- Bottom panel of a black desktop novelty box. It ties four walls together and carries the box on its feet.
- Datum: middle of the underside, X across, Y along. The walls' outer faces stand at x ±53 and y ±72.
- At the middle of each edge, a wall reaches down to the underside with two tabs 10 wide and 3 thick, 20 between centres. Midway between them it holds a nut for an M3 screw from below, 1.5 in from the edge.
- A bracket 2.7 to 3.3 thick stands at x 1.5. It has tabs 6 wide at y 14 and 32, and a nut for an M3 screw at y 23.
- Four stick-on feet, 10 across, at x ±43, y ±66.
- Loads: 3.7 N of weight; up to 17 N down on the bracket.
- Indoors; 3,000 a year.

The walls and the bracket meet this panel at right angles and need only openings, so a flat piece will do. I laser-cut it from 3 mm black acrylic, 106 x 144, with no tooling to pay off over 3,000 pieces.

The wall tabs drop into open notches 10.3 wide, which leaves 0.3 of play. Between each pair a 3.2 notch takes the M3 screw. The bracket stands away from any edge, so its slots are closed and can't spread. They are 3.4 wide for the thickest 3.3 sheet, and 6.3 long.

The bracket's 17 N is the worst load. Taken as a beam 100 long, it gives 17 × 100 / 4 = 425 N mm. The 19 mm of sheet left beside the slots and hole over the bracket's 35 mm foot has a section modulus of 29 mm³. That makes 15 MPa, well below acrylic's 70 or so.

The corners stay plain, so the feet have a full face to stick to.

CAD program (CadQuery, mm):

```python
"""Floor."""

import cadquery as cq

SHEET, SHEET_TOLERANCE = 3, 0.3  # extruded acrylic to ISO 7823-2
LENGTH = 144
WIDTH = 106
TAB, TAB_PITCH = 10, 20
PLAY = 0.3  # of a tab in its notch
SLOT = SHEET + SHEET_TOLERANCE + 0.1  # a closed slot takes the thickest sheet
PLATE_TAB, PLATE_TAB_PITCH = 6, 18  # the bracket's short tabs
CHANNEL = 3.2
LIMIT_Y = 8
STOP_X = 0  # the bracket's face toward -X
STOP_JOINT = 15

floor = cq.Workplane("XY").box(WIDTH, LENGTH, SHEET, centered=(True, True, False))

# tab notches, centred on the panel's edges
floor = (
    floor.rarray(TAB_PITCH, LENGTH, 2, 2)
    .rect(TAB + PLAY, 2 * SHEET)
    .cutBlind(SHEET)
    .rarray(WIDTH, TAB_PITCH, 2, 2)
    .rect(2 * SHEET, TAB + PLAY)
    .cutBlind(SHEET)
)

# screw notches
floor = (
    floor.rarray(1, LENGTH, 1, 2)
    .slot2D(SHEET + CHANNEL, CHANNEL, 90)
    .cutBlind(SHEET)
    .rarray(WIDTH, 1, 2, 1)
    .slot2D(SHEET + CHANNEL, CHANNEL)
    .cutBlind(SHEET)
)

# two closed slots along Y with a screw hole between them, for the bracket
floor = (
    floor.center(STOP_X + SHEET / 2, LIMIT_Y + STOP_JOINT)
    .circle(CHANNEL / 2)
    .rarray(1, PLATE_TAB_PITCH, 1, 2)
    .rect(SLOT, PLATE_TAB + PLAY)
    .cutBlind(SHEET)
)

result = floor
```
